We need a seal for the top joint of a coolant pump, where a stack of sheet-steel chambers is drawn up against the cast head. All diameters are about the shaft axis.

The head's face is turned flat from 80.1 to 88.2 mm. The chamber below is 88 mm outside, but its shoulder is flat only from 80.6 to 84.8 mm. An 80 mm centring step, 3 mm high, rises from it through the joint into a recess in the head, and should stay well engaged. Two straps pass 44.1 mm from the axis and together pull the joint shut with 5.4 kN.

Against a shut valve the pressure inside reaches 5 bar. The liquid is water-based coolant at 5 to 60 °C. Nothing moves in the joint. Plan for 8,000 a year.

The joint is narrow and flat, so a plain ring die cut from vulcanised fibre will do. Its bore is 80.5 mm, which clears the centring step by 0.25 mm all round. The outside is 87 mm: it covers the chamber's whole flat and stays 0.6 mm away from the straps.

Is it pressed hard enough? At 5 bar the liquid lifts with at most π/4 × 84.8² × 0.5 = 2.8 kN. Of the straps' 5.4 kN, 2.6 kN remains on the 546 mm² of flat shoulder. That is 4.8 MPa, nearly ten times the liquid's pressure.

I make it 0.4 mm thick. That leaves 2.6 mm of the 3 mm step in its recess, so the chamber is still centred by metal and not by the gasket.

Fibre takes up water and swells. How it holds in coolant at 60 °C is to be tested.

CAD program (build123d, mm):

```python
"""Stack gasket."""

from build123d import *

GASKET = (80.5, 87, 0.4)


def outline(points):
    """A face through corners (u, v) or (u, v, radius)."""
    with BuildSketch() as face:
        Polygon(*[p[:2] for p in points], align=None)
        for u, v, radius in [p for p in points if len(p) == 3]:
            fillet(face.vertices().sort_by_distance((u, v, 0))[0], radius)
    return face.sketch


def revolved(points):
    with BuildPart() as body:
        with BuildSketch(Plane.XZ):
            add(outline(points))
        revolve(axis=Axis.Z)
    return body.part


def ring(bore, outside, length, z=0):
    return revolved([(bore / 2, z), (outside / 2, z), (outside / 2, z + length), (bore / 2, z + length)])


result = ring(*GASKET)
```
